Between the pan drive and the tilt drive of a camera head there must be a bracket. Datum: where the two axes cross; x along the tilt axis, y rearward, z up.

It sits on the pan hub's face at z -15, which has M2 threads at y ±7 and a central M2 screw with a 3.8 mm head that has to pass. A nylon holder for the tilt servo stands on top of it, screwed from below at x -8, y -7 and 12. On the +x side the servo's arm, 20 x 7 mm, turns 45 degrees each way between x 17 and 20. On the -x side the head's pivot bush bears against the bracket at x -19.5, with an M3 screw on the tilt axis. The head's fork swings outside x ±20. The head weighs 0.2 kg and is jolted on rough ground, in the wet. We build 5 a year.

One flat seat and one upright side call for bent sheet: 1.5 mm 5052-H32, laser-cut, bent to a U, tumbled and anodised. This alloy bends at such a radius without cracking.

The U is 39 mm wide outside, which leaves 0.5 mm to the fork on each side. The flange at -x rises 20 mm to carry the pivot and tapers to 8 mm at its top. The M3 thread there is a clinch nut, because 1.5 mm of sheet would hold only three turns.

The opposite flange stiffens the base but must pass under the servo's arm. At 45 degrees the arm's tip hangs 8.1 mm below the axis. The flange is 6.4 mm high, so its edge lies at 8.6 and clears by 0.5.

The base has 2.4 mm holes for the hub and the servo holder. The middle one is 4.6 mm, so the central screw's head goes through and clamps the hub itself.

The part in CadQuery (millimetres):

```python
"""Pan bracket. Its underside lies on z = 0, which is z -15 from the crossing of the axes; x and y are as in the brief."""

import math
import cadquery as cq

M2_CLEAR = 2.4
CLINCH_HOLE = 4.2
PAN_BASE = -15
PAN_HALF = 19.5
BRACKET_T = 1.5
HORN_HOLES = (-7, 7)
SADDLE_SCREW = (-8, 12)

SHORT = 6.4  # height of the short flange
pivot = -PAN_BASE
inner = PAN_HALF - BRACKET_T
outer_r = 2 * BRACKET_T  # the inside radius of a bend is one thickness
bend = PAN_HALF - outer_r  # x where the bends start

# base, both bends and the short flange
channel = (
    cq.Workplane("XZ", origin=(0, 17, 0))
    .moveTo(-bend, 0)
    .lineTo(bend, 0)
    .tangentArcPoint((PAN_HALF, outer_r), relative=False)
    .lineTo(PAN_HALF, SHORT)
    .lineTo(inner, SHORT)
    .lineTo(inner, outer_r)
    .tangentArcPoint((bend, BRACKET_T), relative=False)
    .lineTo(-bend, BRACKET_T)
    .tangentArcPoint((-inner, outer_r), relative=False)
    .lineTo(-PAN_HALF, outer_r)
    .threePointArc(
        (-bend - outer_r * math.sqrt(0.5), outer_r - outer_r * math.sqrt(0.5)),
        (-bend, 0),
    )
    .close()
    .extrude(28)
    .edges("|X").edges(">Z").fillet(2)
)

# pivot flange
flange = (
    cq.Workplane("YZ", origin=(-PAN_HALF, 0, 0))
    .polyline([
        (-11, outer_r), (17, outer_r), (17, SHORT),
        (4, pivot + 5), (-4, pivot + 5), (-11, SHORT),
    ])
    .close()
    .extrude(BRACKET_T)
    .edges("|X").edges("not <Z").fillet(2)
    .pushPoints([(0, pivot)])
    .circle(CLINCH_HOLE / 2)
    .cutThruAll()
)

# horn and saddle screws, and the hole on the pan axis
screws = [(0, y) for y in HORN_HOLES] + [(SADDLE_SCREW[0], y) for y in (-7, SADDLE_SCREW[1])]
bracket = (
    channel.union(flange)
    .copyWorkplane(cq.Workplane("XY"))
    .pushPoints(screws)
    .circle(M2_CLEAR / 2)
    .cutThruAll()
    .copyWorkplane(cq.Workplane("XY"))
    .circle(4.6 / 2)
    .cutThruAll()
)

result = bracket
```
